A walking toy's left thigh is a hollow shell round a load-bearing leg frame. Design the half that faces the body; 100,000 are needed a year. Datum: the hip axis on the plane where the halves meet; x rearward, y up, depth toward the body.

- Outer half's rim: x −26 to 64 at the hip, −39 to 23 at y −73, with a round top near y 38. It has a 3.3 mm hole at (−26, −67).
- Frame: from 1 deep to 3 on the far side, with 5.7 mm eyes at (32, 14), (37, −12) and (13, −14). Both halves are held there.
- These pass through to the body: a 14 mm hub at the hip; a 7.6 mm post 18 ahead of it; a 6.8 mm crank pin that moves between y −28.5 and −40.5.
- The leg swings ±10° about the hip. The post does not swing with it. The pin drives the swing and stays on the leg's line x 0.
- The body's flank is 4.8 deep down to y −48, then curves away.
- The foot's top is at y −80 and stays level. Ahead of x −23 and behind x 10 it slopes down at about 45° or more.
- It must survive falls from a table.

The flank leaves 4.8 mm, so the shell is only 4 mm deep down to y −48 and runs 0.8 mm clear. Below that it ramps out into a rounded shank. It is moulded in ABS, which is tough enough for falls, with a 1.7 mm wall.

Three screw bosses, 5.5 mm across, pass through the frame's eyes. Each has a shoulder 1 mm deep on which the frame lies, so the screws clamp the frame between both halves and the shell carries no walking load. A 3.1 mm peg enters the outer half's hole near the knee, where no screw holds the rim.

The openings follow the swing: 15.4 mm round the hub, a 9 mm wide slot for the post along its ±10° path, and an 8 mm wide upright slot for the crank pin. The lower edge ends near y −75, about 5 mm above the foot with the leg upright, since the gap narrows as the leg swings. Behind x 10, where the foot slopes away, it drops to about y −84. Every feature draws along the depth, so the mould needs no slide.

CAD program (FreeCAD, mm):

```python
"""Left thigh inner. It is drawn with its depth along +z, then mirrored: in the result the body lies toward -z."""

import math
import FreeCAD as App
import Part
from FreeCAD import Vector

DRAFT = 0.75  # ribs, bosses and bores
SKIN_DRAFT = 3  # sculpted skins, at the parting
WALL = 1.7
LEAD_IN = 0.4  # the chamfer on pegs and posts
PILOT, BOSS = 2.05, 5.4  # tapping screw 2.6 x 8
SPIGOT = 1.0
LEG_THROW = 6
CRANK_ROOT = 6.8
HIP = (-25, 141.5)
HIP_SWING = 10
CRANK_AT = (HIP[0], HIP[1] - LEG_THROW / math.sin(math.radians(HIP_SWING)))
LEG_INNER = 4
LEG_OUTLINE = [(-34, -92, 27, -94), (-39, -72, 23, -74), (-34, -56, 20, -58), (-26, -42, 21, -45), (-25, -28, 28, -37), (-25, -14, 44, -31), (-26, 0, 57, -20), (-27, 13, 64, -4)]
SHANK = tuple((*row, 13, 0.9, 0.9) for row in LEG_OUTLINE)
THIGH_DOME, SHANK_RAMP, INNER_SKIRT = 34, (-48, -60), 5
SKIRT = [(-60, -72), (-39, -74), (-33, -82.5, 6), (-5, -80.5, 40), (10, -79.5, 6), (18, -90, 4), (40, -88), (40, -110), (-60, -110)]
LEG_SCREWS, KNEE_PIN = [(32, 14), (37, -12), (13, -14)], (-26, -67)  # at the frame's eyes; the peg near the knee
FRAME_Z = (-1, 3)
HUB_D = 14
LINK_AHEAD = 18
LINK_SEAT = 7.6


def cos(degrees):
    return math.cos(math.radians(degrees))


def sin(degrees):
    return math.sin(math.radians(degrees))


def tan(degrees):
    return math.tan(math.radians(degrees))


def polar(radius, angle, centre=(0, 0)):
    return centre[0] + radius * cos(angle), centre[1] + radius * sin(angle)


def bearing(a, b):
    """The direction from a to b, in degrees."""
    return math.degrees(math.atan2(b[1] - a[1], b[0] - a[0]))


def rod(a, b, d, d_end=None):
    """A cylinder or cone from a to b."""
    a, way = Vector(*a), Vector(*b) - Vector(*a)
    if d_end is None or abs(d_end - d) < 1e-6:
        return Part.makeCylinder(d / 2, way.Length, a, way)
    return Part.makeCone(d / 2, d_end / 2, way.Length, a, way)


def pin(at, z0, z1, d, grow=0):
    """A round feature along z, d across at z0. grow 1 or -1: it widens or narrows toward z1 by the draft."""
    return rod((*at, z0), (*at, z1), d, d + 2 * grow * tan(DRAFT) * abs(z1 - z0))


def post(at, z0, z1, d, grow=-1, lead=LEAD_IN):
    """A pin whose end at z1 is chamfered."""
    r = d / 2 + grow * tan(DRAFT) * abs(z1 - z0)
    shoulder = z1 - math.copysign(lead, z1 - z0)
    return rod((*at, z0), (*at, shoulder), d, 2 * r).fuse(rod((*at, shoulder), (*at, z1), 2 * r, 2 * (r - lead)))


def inset(points, by):
    """The polygon with each side moved inward."""
    turn = math.copysign(1, sum(a[0] * b[1] - a[1] * b[0] for a, b in zip(points, points[1:] + points[:1])))
    out = []
    for a, p, b in zip(points[-1:] + points[:-1], points, points[1:] + points[:1]):
        u, v = polar(1, bearing(a, p) + 90 * turn), polar(1, bearing(p, b) + 90 * turn)
        reach = by / (1 + u[0] * v[0] + u[1] * v[1])
        out.append((p[0] + (u[0] + v[0]) * reach, p[1] + (u[1] + v[1]) * reach, *p[2:]))
    return out


def outline(points, z=0.0):
    """A closed outline through corners (x, y) or (x, y, radius)."""
    edges, ends = [], []
    for a, p, b in zip(points[-1:] + points[:-1], points, points[1:] + points[:1]):
        corner = Vector(p[0], p[1], z)
        u, v = ((Vector(q[0], q[1], z) - corner).normalize() for q in (a, b))
        half, radius = math.degrees(u.getAngle(v)) / 2, p[2] if len(p) > 2 else 0
        ends.append((corner + u * (radius / tan(half)), corner + (u + v).normalize() * (radius / sin(half) - radius), corner + v * (radius / tan(half))))
    for here, after in zip(ends, ends[1:] + ends[:1]):
        if (here[0] - here[2]).Length > 1e-6:
            edges.append(Part.Arc(*here).toShape())
        edges.append(Part.LineSegment(here[2], after[0]).toShape())
    return Part.Wire(edges)


def prism(points, z0, z1, grow=0):
    """The outline at z0, carried to z1. grow 1 or -1: it widens or narrows on the way by the draft."""
    if not grow:
        return Part.Face(outline(points, z0)).extrude(Vector(0, 0, z1 - z0))
    return Part.makeLoft([outline(points, z0), outline(inset(points, -grow * tan(DRAFT) * abs(z1 - z0)), z1)], True, True)


def strip(a, b, width):
    """The outline of a bar of that width from a to b, with round ends."""
    way = bearing(a, b)
    a, b = polar(width / 2, way + 180, a), polar(width / 2, way, b)
    return [(*polar(width / 2, way + 90 * s, p), 0.45 * width) for p, s in ((a, -1), (b, -1), (b, 1), (a, 1))]


def arch(ax, ay, bx, by, high, full_a, full_b, base, tilt_x, tilt_y):
    """A section that stands on the line from a to b. full: 0.55 rounds that flank like an ellipse, 1 makes it nearly square."""
    a, b, up = Vector(ax, ay, base), Vector(bx, by, base), Vector(tilt_x, tilt_y, 1) * high
    half = (b - a) * 0.5
    lean = Vector(half).normalize() * min(tan(SKIN_DRAFT) * high, 0.04 * half.Length)
    poles = [a, a + (up + lean) * full_a, a + up + half * (1.05 - full_a), b + up - half * (1.05 - full_b), b + (up - lean) * full_b, b]
    curve = Part.BSplineCurve()
    curve.buildFromPolesMultsKnots(poles, [4, 2, 4], [0, 0.5, 1], False, 3)
    return Part.Wire([curve.toShape(), Part.LineSegment(b, a).toShape()])


def even(rows, count):
    """Rows at even steps, on curves that pass through the given ones and never overshoot them."""
    steps = [max(math.dist(a[0:2], b[0:2]), math.dist(a[2:4], b[2:4])) + 0.5 * abs(a[4] - b[4]) for a, b in zip(rows, rows[1:])]
    rates = [[(v - u) / h for u, v in zip(a, b)] for a, b, h in zip(rows, rows[1:], steps)]
    slopes = [rates[0], *([2 * p * q / (p + q) if p * q > 0 else 0 for p, q in zip(a, b)] for a, b in zip(rates, rates[1:])), rates[-1]]
    out = []
    for i in range(count):
        s, k = i * sum(steps) / (count - 1), 0
        while k < len(steps) - 1 and s > steps[k]:
            s, k = s - steps[k], k + 1
        t, h = s / steps[k], steps[k]
        out.append([(1 + 2 * t) * (1 - t) ** 2 * a + t * (1 - t) ** 2 * h * p + t * t * (3 - 2 * t) * b + t * t * (t - 1) * h * q for a, b, p, q in zip(rows[k], rows[k + 1], slopes[k], slopes[k + 1])])
    return out


def skin(rows, wall=0.0, start=None, end=None, count=20):
    """Half of a sculpted body, lofted through rows (ax, ay, bx, by, high, full_a, full_b[, base]).
    wall: that far under the surface, and a little past the parting. start, end: None leaves that end open, 0 closes it flat, a depth adds a dome."""
    rows, laid = [(*r, 0)[:8] for r in rows], []
    for k, r in enumerate(rows):
        before, after = rows[max(k - 1, 0)], rows[min(k + 1, len(rows) - 1)]
        way = bearing(r[0:2], r[2:4])
        steep = [min(1 / abs(sin(bearing(before[i:i + 2], after[i:i + 2]) - way)), 2.2) for i in (0, 2)]
        run = math.dist([before[0] + before[2], before[1] + before[3]], [after[0] + after[2], after[1] + after[3]]) / 2
        rise, sink = math.hypot(1, (after[4] + after[7] - before[4] - before[7]) / run), 0.4 * abs(wall)
        laid.append([*polar(wall * steep[0], way, r[0:2]), *polar(-wall * steep[1], way, r[2:4]), r[4] - wall * rise + sink, r[5], r[6], r[7] - sink, 0, 0])
    for depth in (start, end):
        r, inner = laid[0], laid[1]
        middle, next_middle = ((r[0] + r[2]) / 2, (r[1] + r[3]) / 2), ((inner[0] + inner[2]) / 2, (inner[1] + inner[3]) / 2)
        out = bearing(r[0:2], r[2:4]) + 90
        out += 180 * (cos(out - bearing(next_middle, middle)) < 0)
        slope = (r[7] - inner[7]) / math.dist(middle, next_middle)
        shifted = lambda by, f: [*(v for i in (0, 2) for v in polar(by, out, (middle[0] + (r[i] - middle[0]) * f, middle[1] + (r[i + 1] - middle[1]) * f))), r[4] * f, r[5], r[6], r[7] + slope * by, *polar(-tan(1.2) * (depth == 0), out)]
        if depth:
            laid = [shifted((depth - wall) * math.sqrt(1 - f * f), f) for f in (0.12, 0.25, 0.4, 0.55, 0.7, 0.82, 0.92)] + laid
        else:
            laid[0] = shifted(-wall if depth == 0 else 0.6 * abs(wall), 1)
        laid.reverse()
    return Part.makeLoft([arch(*r) for r in even(laid, count)], True, False, False, 8)


def pilot(at, z0, z1):
    """A tapping screw's hole, from its mouth at z0."""
    way = math.copysign(1, z1 - z0)
    return rod((*at, z0 - way), (*at, z1), PILOT + 0.02, PILOT - 2 * tan(0.55) * abs(z1 - z0))


def boss(at, top, foot, step):
    """A screw boss up to the skin at top, with a spigot that locates it in the well opposite. step: four ribs end at that height, and the leg frame lies on them.
    Gives what stands in the shell, what stands out of it, and the pilot hole."""
    half = 0.55
    cross = [polar(math.hypot(u, v), turn + bearing((0, 0), (u, v)), at) for turn in range(45, 360, 90) for u, v in ((BOSS / 2 + half + 0.5, -half), (BOSS / 2 + half + 0.5, half), (half, half))]
    stands = [pin(at, step, top + 8, BOSS + 0.4, 1), prism(cross, step, top + 8, 1)]
    juts = [post(at, step + 0.5, foot - SPIGOT, BOSS - 0.02 + 0.02 * (step - foot), lead=0.3)]
    return stands, juts, [pilot(at, foot - SPIGOT, min(top - 1.2, foot + 8.5 * PILOT))]


def gather(*features):
    """The parts of several bosses, sorted into three lists."""
    return [[solid for f in features for solid in f[k]] for k in range(3)]


def shank_skin(wall=0.0):
    """The inner shell: flat where it lies against the torso, round below the belly."""
    top, (y0, y1) = LEG_INNER - wall, SHANK_RAMP
    flat = prism([(60, top), (y0 - 0.3 * wall, top, 8), (y1 - 8 - 0.3 * wall, top + 13.5), (y1 - 8, 30), (60, 30)], -70, 90)
    flat = flat.rotated(Vector(0, 0, 0), Vector(1, 1, 1), 120)  # x to y, y to z, z to x
    return skin(SHANK, wall, None, THIGH_DOME, 22).cut(flat)


def thigh_inner():
    stands, juts, holes = gather(*(boss(at, LEG_INNER + 0.35, -FRAME_Z[1], -FRAME_Z[0]) for at in LEG_SCREWS))
    throw = CRANK_AT[1] - HIP[1]
    hollow = shank_skin(WALL).cut([*stands, pin(KNEE_PIN, 0, 30, 4.2, 1)])
    shell = shank_skin().cut(hollow)
    shell = shell.fuse([*juts, post(KNEE_PIN, 1, -2.5, 3.1, 0)]).removeSplitter()
    shell = shell.cut([*holes, prism(SKIRT, -1, 40, 1).translated(Vector(0, INNER_SKIRT, 0))])
    link = strip(polar(LINK_AHEAD, 180 - HIP_SWING), polar(LINK_AHEAD, 180 + HIP_SWING), LINK_SEAT + 1.4)
    crank = strip((0, throw + LEG_THROW), (0, throw - LEG_THROW), CRANK_ROOT + 1.2)
    return shell.cut([pin((0, 0), -1, 9, HUB_D + 1.4), prism(link, -1, 9), prism(crank, -1, 9)])


piece = thigh_inner()

result = piece.mirror(Vector(0, 0, 0), Vector(0, 0, 1))
Part.show(result)
```
